In a plate washer the head hangs by its weight on a lifting nut, so the nut can sink on when needles touch bottom. This part makes that loose link. Datum: spindle axis, level with the guide block's middle; y points to the rear.

- Guide block face at y -53, with four M3 threads 20 x 20 mm; the arm is bolted on through this part.
- Two 4 mm steel bars stick out sideways from the nut's flange, on the axis at z 0, from x ±26 to ±31. The flange is 52 mm wide. The bars are shoulder screws with 7 mm heads, screwed in from outside once this part is in place.
- The bars carry the part, then may sink at least 3.5 mm. The part also keeps the flange from turning, against 0.1 Nm.
- A light barrier, two M3 screws at y ±9.5, z 11, faces inwards on the left.
- A hose clip, M3, sits on the right at y -32, z 0.
- Load: 12 N normally, 120 N at worst. Thousands of small touchdowns.
- Room: x ±40, y -58 to 20, z ±20.
- Needed: 500 a year.

Two bars on opposite sides of a flange, and a guide in front of it, ask for a U. I laser-cut and fold it from 3 mm stainless steel, so the bars rub on a hard edge. Three millimetres also gives M3 six threads, enough for barrier and clip without nuts.

The legs are 54 mm apart inside, 1 mm clear of the flange on each side. The web lies between guide block and arm, held by the arm's own four screws.

Each leg has a slot 4.8 mm wide and 8.2 mm high. Its upper end rests on the 4 mm bar; below, the bar has 4.2 mm to sink. The slot's sides stop the flange from turning; their play of 0.4 mm to front and rear keeps the spindle from steering the guide.

At 60 N a leg, 53 mm from the web, a 32 x 3 mm section sees 3,180 / 512 = 6 MPa. So height and thickness are set by slot and threads, not by strength.

The model, in CadQuery:

```python
"""Lifting bracket. The origin lies 40 mm in front of the spindle axis, level with the guide block's middle."""

import cadquery as cq

BOTH = (-1, 1)

GUIDE_H = 13
BARRIER_HOLES = [(s * 9.5, 0) for s in BOTH]
FLOAT = 4.2
SPINDLE_Y = 40
FLAG_Z = 11
BRACKET_W, BRACKET_H, BRACKET_T, BRACKET_END = 60, 32, 3, 55
BRACKET_CLIP = (BRACKET_W / 2, 8, 0)  # from here the dispense hose arches over to the pump

side, web = BRACKET_W / 2, -GUIDE_H - BRACKET_T

# the bent sheet
bracket = (
    cq.Workplane("XY", origin=(0, 0, -BRACKET_H / 2))
    .polyline([
        (-side, BRACKET_END),
        (-side, web),
        (side, web),
        (side, BRACKET_END),
        (side - BRACKET_T, BRACKET_END),
        (side - BRACKET_T, web + BRACKET_T),
        (-side + BRACKET_T, web + BRACKET_T),
        (-side + BRACKET_T, BRACKET_END),
    ])
    .close()
    .extrude(BRACKET_H)
    .edges("|Z").edges(">>Y[1]").fillet(BRACKET_T)
    .edges("|Z").edges("<Y").fillet(2 * BRACKET_T)
)

# the head hangs on the bars by the slots' upper ends
slots = (
    cq.Workplane("YZ", origin=(0, SPINDLE_Y, -FLOAT / 2))
    .rect(4.8, FLOAT + 4)
    .extrude(side, both=True)
    .edges("|X").fillet(1)
)

block_holes = (
    cq.Workplane("XZ", origin=(0, web, 0))
    .rarray(20, 20, 2, 2)
    .circle(3.4 / 2)
    .extrude(-BRACKET_T)
)

# tapped holes, at their full thread diameter
barrier_holes = (
    cq.Workplane("YZ", origin=(-side, SPINDLE_Y, FLAG_Z))
    .pushPoints(BARRIER_HOLES)
    .circle(3 / 2)
    .extrude(BRACKET_T + 1)
)
clip_hole = (
    cq.Workplane("YZ", origin=BRACKET_CLIP)
    .circle(3 / 2)
    .extrude(-(BRACKET_T + 1))
)

result = bracket.cut(slots).cut(block_holes).cut(barrier_holes).cut(clip_hole)
```
